A floating sonar pod needs a removable lower end, so that the logger inside can be charged. Heights are from the pod's underside. The upper shell ends in a 110 mm spigot from 22 to 33 mm, with an O-ring of 3.5 mm cord in a groove 104.9 mm across; above that the shell is 116 mm wide. It has three blind M4 threads facing outwards at 39.5 mm, 120° apart. A sonar transducer, 50 mm in diameter, looks straight down, with its face 1 mm above the underside. Resin ballast is poured round it inside. The pod floats about 117 mm deep in the sea and is set down on hard decks. Five a year.

Sealing comes first. A 110.3 mm bore leaves the 3.5 mm cord a gap of 2.7 mm, a squeeze of 23%. Above it the bore widens to 116.3 mm for the shell, and both mouths are tapered so that the O-ring is not cut on the way in.

I want a well-rounded bottom edge, 14 mm, for landing on decks. On a nose only as wide as the shell, that round would break through into the bore's lower corner. At 132 mm outside, about 4.5 mm of wall is left there.

The top 16 mm is a hexagon, 135 mm across flats, so each of the three screws has a flat seat. They lie above the seal and cannot leak into the pod. The transducer is bonded in a 50.3 mm hole through the 5 mm floor.

The part is sintered PA12, which is slightly porous, so it is sealed with epoxy.

The model, in OpenSCAD:

```openscad
// Pod nose. It comes off by three screws, to charge and switch the logger.

$fn = 192;
eps = 0.01;

CLEAR_4 = 4.5;  // ISO 273 clearance holes
POD_D = 116;
POD_NOSE_D = 132;
POD_NOSE_ROUND = 14;
POD_COLLAR_R = 78;
POD_COLLAR_Z = 30;
POD_SEAM_Z = 46;
POD_FLOOR = 5;
POD_LAP = 13;
POD_SPIGOT_D = 110;
POD_PLAY = 0.3;
POD_STEP = POD_SEAM_Z - POD_LAP;
SONAR_D = 50;

POD_SCREWS = [90, 210, 330];

// A round boss with its bottom edge rounded.
module barrel(d, height, round) {
    steps = 24;
    rotate_extrude()
        polygon(concat(
            [[0, 0]],
            [for (i = [0:steps])
                let (a = -90 + 90 * i / steps)
                [d / 2 - round + round * cos(a), round + round * sin(a)]],
            [[d / 2, height], [0, height]]
        ));
}

// An upright hole.
module hole(d, low, high) {
    translate([0, 0, low])
        cylinder(h = high - low, d = d);
}

// A 90 degree countersink or lead-in, d across at its mouth.
module cone(d, mouth, depth) {
    translate([0, 0, mouth - depth])
        cylinder(h = depth + eps, r1 = d / 2 - depth, r2 = d / 2 + eps);
}

module nose() {
    difference() {
        union() {
            barrel(POD_NOSE_D, POD_COLLAR_Z + eps, POD_NOSE_ROUND);
            translate([0, 0, POD_COLLAR_Z])
                cylinder(h = POD_SEAM_Z - POD_COLLAR_Z, r = POD_COLLAR_R, $fn = 6);
        }

        for (bore = [[POD_SPIGOT_D + POD_PLAY, POD_FLOOR, POD_STEP],
                     [POD_D + POD_PLAY, POD_STEP, POD_SEAM_Z]]) {
            hole(bore[0], bore[1], POD_SEAM_Z + eps);
            cone(bore[0] + 2, bore[2], 1.2);
        }

        hole(SONAR_D + POD_PLAY, -eps, POD_FLOOR + eps);

        for (a = POD_SCREWS)
            translate([0, 0, POD_SEAM_Z - POD_LAP / 2])
                rotate([0, 90, a])
                    hole(CLEAR_4, 0, POD_COLLAR_R, $fn = 96);
    }
}

nose();
```
